Design the bracket that holds an anchor roller out over the edge of a boat's deck. Datum: the roller's axle.

The roller is 104 mm across and 95 mm wide. It turns on a spacer tube 106 mm long, which an M10 bolt clamps between the bracket's two sides. A hoop on the same tube swings against 8 mm stop pins, which get fixed to both inner faces: one pin 38 mm behind the axle at its height, one 16 mm behind and 34 mm below. The bracket sits on the deck with four M8 bolts, and the roller has to clear deck and bolts.

At worst the rope comes in level from behind and goes straight down, which puts 3,010 N on the axle, aft and down at 45°. Salt spray all its life. 10,000 a year.

The load's direction sets the foot. With the axle 53 mm above the deck, the 45° force meets the deck 53 mm behind it. The floor runs from 22 to 118 mm behind the axle, so the force lands inside the foot, and the deck bolts take shear with hardly any lift.

The roller's radius is 52 mm, which clears the deck by 1 mm. The floor's front edge, 22 mm back and 50 mm down, is 54.6 mm from the axle and leaves 2.6 mm. The front deck bolts are 55 mm back, behind the roller.

The bracket is one channel of 3 mm S235, stamped and bent in a progressive die, and powder coated after the stop pins are welded on. Each cheek is rounded to 28 mm about the axle hole and tapers to the rear, with enough plate for both pins. It bears 1,505 N on 10 × 3 mm, 50 MPa. Each also has a spare 7 mm hole.

CAD program (CadQuery, mm):

```python
"""Bracket. The deck is z = 0 and +y is aft; the roller's axle lies along x, at y = -287 and z = 53."""

from math import acos, atan2, cos, degrees, hypot, radians, sin
import cadquery as cq

SHEET, BEND_R = 3, 3
BEND_OUT = BEND_R + SHEET
DECK_SLOT = (22, 9)
AXLE_AT = (-287, 53)
CHEEK_IN, CHEEK_R, CHEEK_TIP, CHEEK_TIP_R = 53, 28, 9, 4
DAVIT_FRONT, DAVIT_REAR = -265, -169
SPARE_AT, SPARE_D = (-230, 26), 7
DAVIT_HOLES = [(x, y) for x in (-30, 30) for y in (-232, -188)]  # for M8 deck bolts
AXLE_HOLE = 10.5


def polar(centre, radius, angle):
    return centre[0] + radius * cos(radians(angle)), centre[1] + radius * sin(radians(angle))


def bent_edge(start, leg):
    """The section of a floor that runs out to start and there bends up into a leg."""
    centre = (start, BEND_OUT)
    outer, inner = start + BEND_OUT, start + BEND_R
    return (
        cq.Workplane("XZ", origin=(0, DAVIT_FRONT, 0))
        .moveTo(0, 0)
        .lineTo(start, 0)
        .threePointArc(polar(centre, BEND_OUT, -45), (outer, BEND_OUT))
        .lineTo(outer, BEND_OUT + leg)
        .lineTo(inner, BEND_OUT + leg)
        .lineTo(inner, BEND_OUT)
        .threePointArc(polar(centre, BEND_R, -45), (start, SHEET))
        .lineTo(0, SHEET)
        .close()
    )


def cheek_outline():
    """A cheek above its bend, in (y, z)."""
    def touch(point, side):
        dy, dz = point[0] - AXLE_AT[0], point[1] - AXLE_AT[1]
        angle = atan2(dz, dy) + side * acos(CHEEK_R / hypot(dy, dz))
        return polar(AXLE_AT, CHEEK_R, degrees(angle))

    foot, tip = (DAVIT_FRONT, BEND_OUT), (DAVIT_REAR, CHEEK_TIP)
    return (
        cq.Workplane("YZ", origin=(CHEEK_IN, 0, 0))
        .moveTo(*touch(foot, -1))
        .lineTo(*foot)
        .lineTo(DAVIT_REAR, BEND_OUT)
        .lineTo(*tip)
        .lineTo(*touch(tip, 1))
        .threePointArc(polar(AXLE_AT, CHEEK_R, 145), touch(foot, -1))
        .close()
    )


floor = bent_edge(CHEEK_IN - BEND_R, 1).extrude(DAVIT_FRONT - DAVIT_REAR)
cheek = (
    cheek_outline()
    .extrude(SHEET)
    .edges(cq.selectors.NearestToPointSelector((CHEEK_IN + SHEET / 2, DAVIT_REAR, CHEEK_TIP)))
    .fillet(CHEEK_TIP_R)
)
bracket = floor.union(cheek).mirror("YZ", union=True)

for place, d in ((AXLE_AT, AXLE_HOLE), (SPARE_AT, SPARE_D)):
    bracket = bracket.cut(
        cq.Workplane("YZ").center(*place).circle(d / 2).extrude(CHEEK_IN + 2 * SHEET, both=True)
    )
bracket = bracket.cut(
    cq.Workplane("XY").pushPoints(DAVIT_HOLES).circle(DECK_SLOT[1] / 2).extrude(2 * SHEET, both=True)
)

result = bracket
```
